This is the upper half of the hollow body of a 520 g robot puppy toy for indoor use. It carries head and tail and closes the leg bearings. Datum: front leg axis at mid-width; x back, z up, in mm.
- Lower half: outline 141 × 63 (66.4 across the leg bearings), with a lip up to z 1.5, 1.06 inside the outline, which stops short of the bearings. Screws rise through seats at z 0.3, at x −21, y ±22; x 38, y ±26.8; x 99.5, y ±8.
- Leg journals: diameter 20, across the body at x 0 and 80, z 0. Their inner flanges end at y ±30.2; the legs start at ±33.5.
- Head floor: centre x −10.8, z 23.8, tilted 19° forward; screws at y ±7.5, wire slot 10.6 × 6.4.
- Collar: bore 48.2, foot centred at x −9.8, z 17.8, tilted 24° forward.
- Soft tail: stem 8.4 × 6.5 at x 86, leaving at z 29.5; inner flange 13.4 × 12.4.
- Chest button: oval, 18.5 × 12, centred at z 0, sliding along x.
- Button's switch board: 28 × 17 × 1.2, upright across the body at x −23.5 to −22.3, top edge at z 8.5; it slides into the lower half from above and must be kept down.
- Circuits reach z 22.
- Head and tail must resist 90 N.
- 100,000 a year.

Everything here should leave the mould in one direction, straight up from the seam. I mould it in ABS with 2 mm walls. The four leg bearings are half bores of 20.24 mm, open at the seam, in side walls thickened to 2.7 mm. The wall lies between the journal's flange and the leg with 0.3 mm free on each side.

A rebate round the rim takes the lower half's lip. Six 4.6 mm bosses take the screws, and the front and middle pairs are tied to the wall by ribs.

A cone about 48 mm wide at its foot centres the collar and ends in the tilted seat for the head. The head's screws lean 19°, which shifts them 0.7 mm across a 2 mm wall, so I core their holes vertically at 3.1 mm instead of using slides. The tail leaves through an 8.5 × 6.6 mm hole in a flat-topped mound, and its flange bears on the roof inside.

The model, in FreeCAD:

```python
"""Upper torso."""

import math
import FreeCAD as App
import Part
from FreeCAD import Vector

SHOULDER = (3, 0, 80)
SPINE, SPINE_TILT = 80, 3  # shoulder to hip; the hip stands higher
SKULL_CENTRE, HEAD_TILT = (-25.5, 0, 144), 22  # the head's seam and the neck lean forward
COLLAR_FOOT, COLLAR_TILT = (-1, 0, -50), 5  # in the head's frame
Y_AXIS = Vector(0, 1, 0)
TORSO = App.Placement(Vector(*SHOULDER), App.Rotation(Y_AXIS, -SPINE_TILT))
HEAD = App.Placement(Vector(*SKULL_CENTRE), App.Rotation(Y_AXIS, -HEAD_TILT))
COLLAR = HEAD * App.Placement(Vector(*COLLAR_FOOT), App.Rotation(Y_AXIS, -COLLAR_TILT))
WALL = 2
DRAFT = 0.7
LIP_H, LIP_PLAY = 1.5, 0.06  # tongue and rebate share the wall
PLAY = 0.15
PILOT_D = 1.8
CLEAR_D = 2.4
BOSS_D = 4.6
TORSO_ROWS = [(-35, 0, 0, 0, 0, 2.4, 2.3, 0), (-30, -18, 18, -17.5, 15, 2.7, 2.3, 0), (-18, -28, 28, -30.5, 25, 3.1, 2.5, 0),
              (0, -31.5, 31.5, -35.5, 30, 3.2, 2.6, 0), (20, -31.5, 31.5, -33, 29, 2.9, 2.6, 0), (42, -31, 31, -30.5, 26.5, 2.6, 2.6, 0),
              (62, -29.5, 29.5, -30.5, 27, 2.6, 2.6, 0), (80, -28, 28, -30, 26, 2.6, 2.6, 0), (96, -22, 22, -22, 19.5, 2.4, 2.4, 0),
              (106, 0, 0, 0, 0, 2.2, 2.2, 0)]
NECK_Z = -44
NECK_SCREW_Y = 7.5
NECK_GATE_Y = 15.5
NECK_SLOT = (10.6, 6.4)  # passes the head's six-pole plug
SPIGOT_R = 24
SEAM = 0.3
HUBS = [(0, 17.3), (SPINE, 20.3)]  # x, radius
HUB_FACE, HUB_WALL, JOURNAL_D = 33.2, 2.7, 20
TORSO_SCREWS = [(-21, 22, 10), (38, 26.8, 13), (99.5, 8, 9.5)]  # x, y, depth of the hole
BACK_PANEL, BACK_PANEL_H = [(27.5, 13), (34, 21.5), (47.5, 22), (63, 7), (60, 2.5)], 0.9  # one half
TAIL_X, MOUND_TOP, MOUND_SIZE, MOUND_SLOPE = 86, 29.5, (16, 15), 25
TAIL_NECK = (8.5, 6.6)
BUTTON_SIZE, BUTTON_FACE, BUTTON_BACK = (18.5, 12), -38.5, -30.4
BEZEL_W, BEZEL_H = 1.9, 1.3  # a raised rim round the button
SWITCH_BOARD_X = -23.5
SWITCH_BOARD_SIZE = (28, 17)
BOARD_T = 1.2
BOTH = (1, -1)


def running(lengths):
    """Running totals, from 0."""
    run = [0]
    for length in lengths:
        run.append(run[-1] + length)
    return run


def passed(run, s):
    """How many of the running totals lie at or before s."""
    return sum(r <= s for r in run)


def section(row, count):
    """Evenly spaced points on the upper half of a row's outline, which leans in from its widest line for draft."""
    x, y0, y1, _, z1, power, _, mid = row
    fine = []
    for k in range(241):
        turn = math.pi * k / 240
        c, s = math.cos(turn), round(math.sin(turn), 9)
        reach = (abs(c) ** power + s ** power) ** (-1 / power)
        lean = 1 - 0.03 * s * reach
        fine.append(Vector(x, (y0 + y1) / 2 + (y1 - y0) / 2 * c * reach * lean, mid + (z1 - mid) * s * reach))
    run = running((b - a).Length for a, b in zip(fine, fine[1:]))
    points = []
    for k in range(count + 1):
        s = run[-1] * k / count
        i = min(passed(run, s), 240)
        points.append(fine[i - 1] + (fine[i] - fine[i - 1]) * ((s - run[i - 1]) / (run[i] - run[i - 1])))
    return points


def even(rows, count):
    """Rows at even steps on a cubic spline through the given ones. An end row without width closes the body round."""
    steps = [math.hypot(b[0] - a[0], math.dist(a[1:5], b[1:5]) / 2) for a, b in zip(rows, rows[1:])]
    rates = [[(v - u) / h for u, v in zip(a, b)] for a, b, h in zip(rows, rows[1:], steps)]
    slopes, tips = [*rates, rates[-1]], [row[1] == row[2] for row in (rows[0], rows[-1])]
    for _ in range(30):
        for k in range(1, len(steps)):
            g, h = steps[k - 1], steps[k]
            slopes[k] = [(3 * (h * p + g * q) - h * u - g * v) / (2 * (g + h))
                         for p, q, u, v in zip(rates[k - 1], rates[k], slopes[k - 1], slopes[k + 1])]
        for k, near, tip in zip((0, -1), (1, -2), tips):
            slopes[k] = [0 if tip and i in (0, 5, 6, 7) else (3 * p - u) / 2 for i, (p, u) in enumerate(zip(rates[k], slopes[near]))]
    run, out = running(steps), []
    first, last = 1.8 * tips[0], run[-1] - 1.8 * tips[1]
    for i in range(count):
        s = first + (last - first) * i / (count - 1)
        k = min(passed(run, s), len(steps)) - 1
        t, h = (s - run[k]) / steps[k], steps[k]
        out.append([(1 + 2 * t) * (1 - t) ** 2 * a + t * (1 - t) ** 2 * h * p + t * t * (3 - 2 * t) * b + t * t * (t - 1) * h * q
                    for a, b, p, q in zip(rows[k], rows[k + 1], slopes[k], slopes[k + 1])])
    return out


def rings(rows, inset, skirt):
    """The sections of a body's upper half, moved inward by inset. The half runs on past its rim by skirt."""
    count, stations = 14, min(3 * len(rows), 26)
    grid, out = [section(row, count) for row in even(rows, stations)], []
    for i, ring in enumerate(grid):
        points = []
        for j, p in enumerate(ring):
            along = grid[min(i + 1, stations - 1)][j] - grid[max(i - 1, 0)][j]
            across = Vector(0, 0, -1 if j else 1) if j in (0, count) else ring[j + 1] - ring[j - 1]
            outward = across.cross(along)
            outward.normalize()
            points.append(p - outward * inset - Vector(0, 0, skirt * (2 * j / count - 1) ** 6))
        if i in (0, stations - 1):
            x = sum(p.x for p in points) / len(points)
            points = [Vector(x, p.y, p.z) for p in points]
        out.append(points)
    return out


def hull(rows, inset, skirt):
    """The smooth solid through rows: its half above the widest line."""
    wires = []
    for points in rings(rows, inset, skirt):
        curve = Part.BSplineCurve()
        curve.interpolate(Points=points, Parameters=[float(k) for k in range(len(points))])
        wires.append(Part.Wire([curve.toShape(), Part.makeLine(points[-1], points[0])]))
    return Part.makeLoft(wires, True, False, False, 8)


def polygon(corners):
    """The closed wire through the corners."""
    return Part.Wire([Part.makeLine(a, b) for a, b in zip(corners, corners[1:] + corners[:1])])


def post(at, way, length, d, taper=DRAFT):
    """A boss, pin or hole: d across at its start, widening by taper along way."""
    return Part.makeCone(d / 2, d / 2 + length * math.tan(math.radians(taper)), length, Vector(at), Vector(way))


def pilot(at, way, depth):
    """The cored hole for a thread-forming screw."""
    return post(Vector(at) - Vector(way) * 0.1, way, depth + 0.1, PILOT_D, -0.55)


def block(xs, ys, z0, z1, r=0, taper=DRAFT):
    """A rib, pad or pocket: the rectangle xs by ys at z0, with corner radius r, widening by taper toward z1."""
    wires = []
    for z, more in ((z0, 0), (z1, abs(z1 - z0) * math.tan(math.radians(taper)))):
        if r:
            x0, x1, y0, y1 = min(xs) + r, max(xs) - r, min(ys) + r, max(ys) - r
            arcs = [Part.makeCircle(r + more, Vector(x, y, z), Vector(0, 0, 1), turn, turn + 90)
                    for x, y, turn in ((x1, y1, 0), (x0, y1, 90), (x0, y0, 180), (x1, y0, 270))]
            edges = []
            for arc, after in zip(arcs, arcs[1:] + arcs[:1]):
                edges += [arc, Part.makeLine(arc.Vertexes[-1].Point, after.Vertexes[0].Point)]
            wires.append(Part.Wire(edges))
        else:
            x0, x1, y0, y1 = min(xs) - more, max(xs) + more, min(ys) - more, max(ys) + more
            wires.append(polygon([Vector(x0, y0, z), Vector(x1, y0, z), Vector(x1, y1, z), Vector(x0, y1, z)]))
    return Part.makeLoft(wires, True, True)


def about(size, centre=0):
    return centre - size / 2, centre + size / 2


def whole(half):
    """An outline that is symmetric in y, from its half."""
    return [*half, *((x, -y) for x, y in reversed(half))]


NECK_SEAT, NECK_AXIS = TORSO.inverse() * COLLAR, TORSO.inverse() * HEAD


def hub_drums(inset):
    face, lean = HUB_FACE - inset * HUB_WALL / WALL, 25 * math.tan(math.radians(DRAFT))
    outline = [(face, 0), (face - lean, 25), (lean - face, 25), (-face, 0), (lean - face, -25), (face - lean, -25)]
    sides = Part.Face(polygon([Vector(-30, y, z) for y, z in outline])).extrude(Vector(150, 0, 0))
    return [Part.makeCylinder(r - inset, 80, Vector(x, -40, 0), Y_AXIS).common(sides) for x, r in HUBS]


def torso_body(inset, skirt=1):
    """The upper torso, solid."""
    mound = block(about(MOUND_SIZE[0] - inset, TAIL_X - 1), about(MOUND_SIZE[1] - inset), MOUND_TOP - inset, 12, r=4, taper=MOUND_SLOPE)
    body = hull(TORSO_ROWS, inset, skirt).fuse([*hub_drums(inset), mound])
    above_seat = Part.makeBox(90, 90, 30 + inset, Vector(-45, -45, -inset))
    body = body.cut(above_seat.transformed(NECK_SEAT.toMatrix()))
    # centres the collar and carries the head
    spigot = post((0, 0, -3), (0, 0, 1), 14, 2 * (SPIGOT_R + 1.4 - 1.1 * inset), -26).transformed(NECK_SEAT.toMatrix())
    above_neck = Part.makeBox(90, 90, inset - NECK_Z, Vector(-45, -45, NECK_Z - inset))
    spigot = spigot.cut(above_neck.transformed(NECK_AXIS.toMatrix()))
    return body.fuse(spigot)


def torso_rim(inset, z0, z1):
    """The outline of the torso's seam, moved inward, for tongue and rebate."""
    outline = whole([(ring[0].x, ring[0].y) for ring in rings(TORSO_ROWS, inset, 0)])
    curve = Part.BSplineCurve()
    curve.interpolate(Points=[Vector(x, y, z0) for x, y in outline], PeriodicFlag=True)
    return Part.Face(Part.Wire([curve.toShape()])).extrude(Vector(0, 0, z1 - z0))


def button_oval(more, x0, x1):
    oval = Part.Ellipse(Vector(x0, BUTTON_SIZE[0] / 2 + more, 0), Vector(x0, 0, BUTTON_SIZE[1] / 2 + more), Vector(x0, 0, 0))
    return Part.Face(Part.Wire([oval.toShape()])).extrude(Vector(x1 - x0, 0, 0))


def seam_bores():
    """Openings that both torso shells share: the bearings of the four leg journals, and the guide of the button."""
    bores = [Part.makeCylinder(JOURNAL_D / 2 + 0.12, 6, Vector(x, s * (HUB_FACE - 4), 0), Vector(0, s, 0)) for x, _ in HUBS for s in BOTH]
    return [*bores, button_oval(PLAY, -37, BUTTON_BACK + 0.5)]


def torso_relief(outline, height):
    wires = [polygon([Vector(x, y * wider, z) for x, y in whole(outline)]) for z, wider in ((-0.5, 1.02), (40, 0.98))]
    return hull(TORSO_ROWS, -height, 1.5).common(Part.makeLoft(wires, True, True))


def bezel():
    return hull(TORSO_ROWS, -BEZEL_H, 1.5).common(button_oval(BEZEL_W, BUTTON_FACE, BUTTON_BACK - 2.4))


def tail_hole():
    return block(about(TAIL_NECK[0], TAIL_X), about(TAIL_NECK[1]), MOUND_TOP - WALL - 1, MOUND_TOP + 1, r=3)


def neck_holes():
    """For the head's wires and its two screws, cored along the torso's draw."""
    centre = NECK_AXIS.multVec(Vector(0, 0, NECK_Z - WALL / 2))
    x, z = centre.x, centre.z
    return [block(about(NECK_SLOT[0] + 0.6, x), about(NECK_SLOT[1]), z - 4, z + 4, r=1.5),
            *(post((x, s * NECK_SCREW_Y, z - 4), (0, 0, 1), 8, CLEAR_D + 0.7) for s in BOTH)]


up, bosses = (0, 0, 1), [((x, s * y, SEAM), depth) for x, y, depth in TORSO_SCREWS for s in BOTH]
room = torso_body(WALL, 1.5)
room = room.cut([block(about(1.2, x), (s * y, s * 35), LIP_H + 0.5, 30) for x, y, _ in TORSO_SCREWS[:2] for s in BOTH])  # ties to the wall
room = room.cut([block(about(3.6, SWITCH_BOARD_X + BOARD_T / 2), about(1.2, s * (SWITCH_BOARD_SIZE[0] / 2 - 2)), SWITCH_BOARD_SIZE[1] / 2 + 0.1, 30)
                 for s in BOTH])  # keep the switch board down
rebate = torso_rim(WALL / 2 - LIP_PLAY, -1, LIP_H + 0.1)
room = room.fuse(rebate).cut([post(at, up, 30, BOSS_D) for at, _ in bosses])

shell = torso_body(0).fuse([torso_relief(BACK_PANEL, BACK_PANEL_H), bezel()])
shell = shell.common(Part.makeBox(200, 120, 80, Vector(-60, -60, SEAM)))
shell = shell.cut(room)
shell = shell.cut([*seam_bores(), tail_hole(), *neck_holes(), *(pilot(at, up, depth) for at, depth in bosses)])
gate = post((0, NECK_GATE_Y, NECK_Z - 0.25), up, 0.4, 5.6, 45)  # room for the gate marks of the head shells
shell = shell.cut(gate.transformed(NECK_AXIS.toMatrix()))

result = shell.removeSplitter()
Part.show(result)
```
